Job: enclose the spinning rotor of a small hip drive and carry its driver board. Take the board's seat as zero and measure toward the gears.

The rotor is 52 mm across and runs from 3 to 15.3 mm. The aluminium plate that carries the motor has a rim 54.09 mm across, from 18 to 21 mm, and this piece is held by that rim. Two flat bars pass 28.5 mm from the axis. The driver board is 55.2 mm across and 1.6 mm thick, with three M2 × 4 screws on a radius of 24.5 mm, at 60, 180 and 300 degrees from the motor's leads. The leads leave outward on a tab 13.4 mm wide, at 16 to 17 mm. Encoder parts on the rotor's centre must reach the board.

The case takes no drive torque. It sits in a warm, closed housing. Yearly quantity: 6,000.

The piece is a thin round cup with close fits, so I turn it from 6061-T6 tube. Aluminium is light and carries heat away from the board's rim.

The outside is 56 mm, which leaves 0.5 mm to the flat bars. The bore is 53 mm, which leaves 0.5 mm round the rotor and a wall of 1.5 mm. At the gear end the bore opens to 54.0 mm over 2.5 mm, and presses onto the plate's 54.09 mm rim. That needs no screws, for which the wall has no room.

At the other end a flange 2.5 mm thick turns in to a 44 mm opening. It carries the three M2 threads, and the opening leaves the encoder free. The screws pass 1.6 mm of board and enter the flange by 2.4 mm, so their tips stay inside it; the rotor is only 0.5 mm further on.

A notch 14 mm wide, open to the gear end, lets the case slide on over the lead tab.

CAD program (CadQuery, mm):

```python
"""Motor case. z runs toward the gears, and the board's seat lies at z = 10: take 10 off for the brief's heights."""

import math
import cadquery as cq


def cos(angle):
    return math.cos(math.radians(angle))


def sin(angle):
    return math.sin(math.radians(angle))


def polar(radius, angle):
    return radius * cos(angle), radius * sin(angle)


CASE_Z = 10
CASE_R = 28
LEAD_ANGLE = 152
LEAD_Z = 26
LEAD_NOTCH = 14
PLATE_Z = 28
HOUSING_Z = 31
DRIVER_SCREWS = [polar(24.5, LEAD_ANGLE + a) for a in (60, 180, 300)]
CASE_PROFILE = [(22, CASE_Z), (CASE_R - 0.4, CASE_Z), (CASE_R, CASE_Z + 0.4), (CASE_R, HOUSING_Z - 0.2), (27.3, HOUSING_Z - 0.2), (27, HOUSING_Z - 0.5), (27, PLATE_Z), (26.5, PLATE_Z), (26.5, 12.5), (22, 12.5)]


case = cq.Workplane("XZ").polyline(CASE_PROFILE).close().revolve(360, (0, 0, 0), (0, 1, 0))

screws = cq.Workplane("XY", origin=(0, 0, CASE_Z)).pushPoints(DRIVER_SCREWS).circle(1).extrude(3)

lead_notch = (
    cq.Workplane("XY")
    .box(8, LEAD_NOTCH, 6, centered=(True, True, False))
    .translate((CASE_R, 0, LEAD_Z - 0.3))
    .rotate((0, 0, 0), (0, 0, 1), LEAD_ANGLE)
)

result = case.cut(screws).cut(lead_notch)
```
